Once a robot's suction hand has drawn a carton out, this support slides 120 mm forward under it and bears up to 300 N, spread across its width. Take x from the front of the cup plate, z from the hand's underside, y from the middle. The cups reach to x 36, and pads hang down to z −13.5. On each side a rail, 180 mm long from x −193, has its back at y ±348.5, z −30, with five M4 threads 40 mm apart from x −183. The pusher's rod ends at x −6, z −33, with an M6 thread. A sheet pan hangs below on four M4 studs at x −159 and −39, y ±244. It slides against cardboard thousands of times a day. 100 a year.

To get under a carton the support must be thin, yet it spans almost 700 mm between its rails. Folded sheet gives both: 3 mm 5052, which bends without cracking, laser-cut and anodised.

The top lies at z −14, just under the pads. Both sides turn down 28 mm and carry the rails on their outer faces. The front turns down as well, and there the pusher's screw goes through a 6.6 mm hole. That front lip is the beam: 300 N spread over 697 mm gives 26 N m, and the lip alone, 3 × 28²/6 = 392 mm³, would see 67 MPa, or about 85 at the pusher's hole. Its fold has a 5 mm inside radius, so the leading edge is round and doesn't tear the board. Pushed out, it stands 81 mm beyond the cups.

The holes are drilled after folding, so that both rails lie level and at one height whatever the folds did. How far apart they lie still comes from the folds, and a laminated shim behind each rail's carriage is peeled to suit. Whether they toe in or lean comes from the folds too, so the sides are measured and trued before drilling.

CAD program (FreeCAD, mm):

```python
"""Tray. The program's x is the brief's plus 339, and its z the brief's less 48; y is the same."""

import FreeCAD as App
import Part
from FreeCAD import Vector

X, Y, Z = Vector(1, 0, 0), Vector(0, 1, 0), Vector(0, 0, 1)
SIDES = (-1, 1)
CLEAR = {3: 3.4, 4: 4.5, 5: 5.5, 6: 6.6, 8: 9, 10: 11, 12: 13.5, 16: 17.5}


def corners_of(length, width, x=0, y=0):
    return [(x + a * length / 2, y + b * width / 2) for a in SIDES for b in SIDES]


TRAY_TOP = -62
TRAY_SHEET = 3
TRAY_HALF = 348.5
TRAY_REAR = 146
TRAY_FRONT = 336
RAIL_Z = -78
RAIL_FROM = TRAY_REAR
RAIL_LENGTH = 180
RAIL_HOLES = range(-80, 81, 40)
PAN_HALF = 228
PAN_STUDS = [Vector(x, y, TRAY_TOP) for x, y in corners_of(120, 2 * PAN_HALF + 32, x=240)]
PUSHER_Z = -81

t, low = TRAY_SHEET, RAIL_Z - 12


def block(front, half, top):
    """A box from the tray's rear and lower edge."""
    return Part.makeBox(front - TRAY_REAR, 2 * half, top - low, Vector(TRAY_REAR, -half, low))


def side_bends(front, half, top, radius):
    """A block with its two upper side edges rounded."""
    box = block(front, half, top)
    edges = [e for e in box.Edges if e.CenterOfMass.z > top - 0.01 and abs(e.CenterOfMass.y) > half - 0.01]
    return box.makeFillet(radius, edges)


def front_bend(front, half, top, radius):
    """A block with its upper front edge rounded."""
    box = block(front, half, top)
    edges = [e for e in box.Edges if e.CenterOfMass.z > top - 0.01 and e.CenterOfMass.x > front - 0.01]
    return box.makeFillet(radius, edges)


def hole(point, normal, d):
    """A cutter through the sheet from a point on its outer face."""
    return Part.makeCylinder(d / 2, t + 2, point + normal, -normal)


# top sheet with the side flanges
sides = side_bends(TRAY_FRONT - 11, TRAY_HALF, TRAY_TOP, 2 * t).cut(
    side_bends(TRAY_FRONT - 11, TRAY_HALF - t, TRAY_TOP - t, t))

# top sheet with the front flange
front = front_bend(TRAY_FRONT, TRAY_HALF - 9, TRAY_TOP, 5 + t).cut(
    front_bend(TRAY_FRONT - t, TRAY_HALF - 9, TRAY_TOP - t, 5))

tray = sides.fuse(front).removeSplitter()

cutters = [hole(Vector(RAIL_FROM + RAIL_LENGTH / 2 + x, side * TRAY_HALF, RAIL_Z), Y * side, CLEAR[4])
           for side in SIDES for x in RAIL_HOLES]
cutters += [hole(stud, Z, 4) for stud in PAN_STUDS]
cutters.append(hole(Vector(TRAY_FRONT, 0, PUSHER_Z), X, CLEAR[6]))

result = tray.cut(Part.makeCompound(cutters))
Part.show(result)
```
